- Front end of a 200 W electric motor: carries the front bearing, bolts to the machine and passes heat to its plate. Datum: mounting face.
- Machine side: 24 mm pilot, 2.5 high, entering sharp-edged holes. Threads: 4 × M3 on 36 mm at 45°, 4 × M4 on 40 at 0°, 3 × M4 on 55 at 30°.
- Bearing 22 × 7, 2 to 9 mm behind the face, outer ring 18 mm inside; up to 38 N pushes it forwards. The shaft in front is 6 mm.
- Housing tube, 57 H7 bore, 59 outside, ends 16 mm behind the face; the stator stack starts at 18.5.
- Coil ends start 12 mm behind the face. No mounting screw may reach them.
- A stator key at 90°, 2.5 wide, out to 28.2 mm radius, reaches forward to 11.5.
- Four M3 tie screws on 49.5 mm at 45°, tips at 4 mm, pull 1.2 kN each.
- Diameter limit 70 mm. 1,500 a year, no casting dies.

The cap has to centre three things on one axis: pilot, bearing and tube. I turn it from 6061 bar, which conducts heat well and needs no die, and cut the bearing seat and the tube spigot in one chucking.

The spigot is 56.98 mm and 2.2 long. It ends 0.3 mm short of the stack, so the cap seats on the tube alone. The bearing seat is 22.02 mm for a bonded ring, and its floor is relieved to 18 mm so that it touches only the outer ring.

The wall is 10 mm thick. Mounting threads are blind and 7 mm deep; the deepest drill point stops 0.9 mm short of the inside. The tie holes go right through and are countersunk inside to lead the screws in, which get about 5 mm of thread.

The pilot's root is relieved 0.25 mm deep, so a sharp-edged plate lies flat. A 2.6 mm keyway takes the stator key and lets the cap fit one way only.

The model, in CadQuery:

```python
"""Front cap."""

import math
import cadquery as cq

CAP_D = 63
FRONT_L = 16
TUBE_BORE = 57  # H7
SPIGOT_D = TUBE_BORE - 0.02  # centres the cap in the tube
FRONT_SPIGOT_L = 2.2  # ends short of the stack, so the cap seats on the tube alone
CAVITY_D = 54
KEY_W = 2.5
KEY_PLAY = 0.1
KEY_FROM_R = 23.5
KEY_ANGLE = 90
KEYWAY_R, KEYWAY_FILLET, KEYWAY_SPARE = 28.8, 1.1, 1
EDGE = 0.4
LEAD_IN = 0.3
PILOT_D, PILOT_H = 24, 2.5
PILOT_RELIEF_DEPTH, PILOT_RELIEF_W, PILOT_RELIEF_FILLET = 0.25, 1.2, 0.2  # as DIN 509 E, so that a sharp-edged plate seats
PILOT_RELIEF_RAMP = 0.7
SHAFT_HOLE_D = 11.5
FRONT_WALL = 10
THREAD_DEPTH, DRILL_DEPTH = 7, 8.1  # blind, so that no screw reaches the coils
PITCH = {2.5: 0.45, 3: 0.5, 4: 0.7, 12: 1.5}  # ISO 261, coarse up to M4; the fine M12 is not used here
DRILL_POINT = 118
TIE_PCD, TIE_COUNT, TIE_START, TIE_M, TIE_SINK_D = 49.5, 4, 45, 3, 4
TIE_ENTRY_D = 3.8  # the countersink on the inner side, which the tie screw enters
MOUNTS = [  # thread, circle, count, first angle, countersink
    (4, 40, 4, 0, 5),
    (3, 36, 4, 45, 4),
    (4, 55, 3, 30, 6),
]
BEARING_D = 22
SEAT_D = BEARING_D + 0.02  # H7, for a bonded ring
FRONT_SEAT_Z = 2
RELIEF_D, LIP = 18, 1  # the seat's floor bears on the outer ring only
INSULATOR_H = 7
SPIGOT_END_Z = FRONT_L + FRONT_SPIGOT_L
KEYWAY_L = INSULATOR_H + KEYWAY_SPARE  # from the spigot's end


def point_depth(d, angle=DRILL_POINT):
    return d / 2 / math.tan(math.radians(angle / 2))


def half_section(corners):
    """The profile to revolve about z, through corners (diameter, z, chamfer); the chamfer may be left off."""
    points = []
    for i, (d, z, *size) in enumerate(corners):
        corner = cq.Vector(d / 2, z, 0)
        if size:
            for near_d, near_z, *_ in (corners[i - 1], corners[(i + 1) % len(corners)]):
                along = (cq.Vector(near_d / 2, near_z, 0) - corner).normalized()
                points.append(corner + along * size[0])
        else:
            points.append(corner)
    return cq.Workplane("XZ").polyline([(p.x, p.y) for p in points]).close()


def blind_thread(m, sink_d):
    """The room of a countersunk, tapped blind hole that runs toward +z."""
    drill = m - PITCH[m]
    return half_section([
        (0, 0), (sink_d, 0), (m, (sink_d - m) / 2), (m, THREAD_DEPTH), (drill, THREAD_DEPTH),
        (drill, DRILL_DEPTH), (0, DRILL_DEPTH + point_depth(drill)),
    ]).revolve(360, (0, 0, 0), (0, 1, 0))


def keyway():
    """Its room, from the cavity out through the spigot."""
    return (
        cq.Workplane("XY", origin=(0, 0, SPIGOT_END_Z))
        .polarArray((KEY_FROM_R + KEYWAY_R) / 2, KEY_ANGLE, 360, 1)
        .rect(KEYWAY_R - KEY_FROM_R, KEY_W + KEY_PLAY)
        .extrude(-KEYWAY_L)
        .edges("|Z")
        .fillet(KEYWAY_FILLET)
    )


root = PILOT_D - 2 * PILOT_RELIEF_DEPTH
cap = (
    half_section([
        (SHAFT_HOLE_D, -PILOT_H), (PILOT_D, -PILOT_H, LEAD_IN), (PILOT_D, -PILOT_RELIEF_W),
        (root, PILOT_RELIEF_RAMP - PILOT_RELIEF_W), (root, 0), (CAP_D, 0, EDGE),
        (CAP_D, FRONT_L, LEAD_IN), (SPIGOT_D, FRONT_L), (SPIGOT_D, SPIGOT_END_Z, LEAD_IN),
        (CAVITY_D, SPIGOT_END_Z, LEAD_IN), (CAVITY_D, FRONT_WALL), (SEAT_D, FRONT_WALL, EDGE),
        (SEAT_D, FRONT_SEAT_Z), (RELIEF_D, FRONT_SEAT_Z), (RELIEF_D, LIP - PILOT_H),
        (SHAFT_HOLE_D, LIP - PILOT_H),
    ])
    .revolve(360, (0, 0, 0), (0, 1, 0))
    .edges(cq.selectors.BoxSelector(
        (-PILOT_D / 2, -PILOT_D / 2, -0.1), (PILOT_D / 2, PILOT_D / 2, 0.1), boundingbox=True))
    .fillet(PILOT_RELIEF_FILLET)
    .cut(keyway())
)

for m, circle, count, start, sink_d in MOUNTS:
    hole = blind_thread(m, sink_d).val()
    cap = cap.cut(
        cq.Workplane("XY")
        .polarArray(circle / 2, start, 360, count)
        .eachpoint(lambda loc: hole.moved(loc))
    )

cap = (
    cap.copyWorkplane(cq.Workplane("YX"))
    .polarArray(TIE_PCD / 2, TIE_START, 360, TIE_COUNT)
    .cskHole(TIE_M, TIE_SINK_D, 90, depth=FRONT_WALL)
)
entry = cq.Solid.makeCone(
    0, TIE_ENTRY_D / 2, TIE_ENTRY_D / 2, pnt=cq.Vector(0, 0, FRONT_WALL - TIE_ENTRY_D / 2))
cap = cap.cut(
    cq.Workplane("XY")
    .polarArray(TIE_PCD / 2, TIE_START, 360, TIE_COUNT)
    .eachpoint(lambda loc: entry.moved(loc))
)

result = cap
```
